Six rollers in a small peristaltic rotor squeeze eight silicone tubes shut, and each turns freely in three plastic discs. The holes are 2.1 mm in diameter. The outer two are blind, opening 34.25 mm either side of the middle and ending at 37.95 mm; the centre disc is 8 mm thick and drilled through. The tubes load each roller with up to 22 N, spread evenly over both bays, while the rotor turns at 240 rpm. No grease is allowed near the tubes, and a leaking tube may wet the roller. Sag should stay well under the 0.5 mm tube wall. The yearly need is 6,000.

A plain pin does this job: the blind holes hold it endways, so it needs no shoulder, groove or clip. It is 2 mm in diameter, with 0.1 mm of play to turn in, and 75.5 mm long, which leaves 0.4 mm between the hole ends.

Each free span is 30.25 mm and carries 11 N. Taken as simply supported, it sags 5 x 11 x 30.25³ / (384 x 200,000 x 0.785) = 0.025 mm, a twentieth of the tube wall. The bending stress is 53 MPa.

The surface matters more than the strength, because it rubs in plastic and rolls on silicone. I take 420 stainless bar, saw it, harden it to 50 HRC, grind it and tumble it to take the burrs off the ends.

The part in build123d (millimetres):

```python
"""Needle."""

from build123d import *

NEEDLE_D = 2
NEEDLE_L = 75.5


def shape(*corners):
    """A face through corners (x, y) or (x, y, radius)."""
    with BuildSketch() as sketch:
        Polygon(*[c[:2] for c in corners], align=None)
        for c in corners:
            if c[2:] and c[2]:
                fillet(sketch.vertices().sort_by_distance((*c[:2], 0))[0], c[2])
    face = sketch.face()
    return face if face.normal_at().Z > 0 else -face


def turned(*profile):
    """A solid of revolution about z through (radius, z)."""
    with BuildPart() as body:
        revolve(Plane.XZ * shape(*profile), Axis.Z)
    return body.part


r, end = NEEDLE_D / 2, NEEDLE_L / 2

result = turned((0, -end), (r, -end), (r, end), (0, end))
```
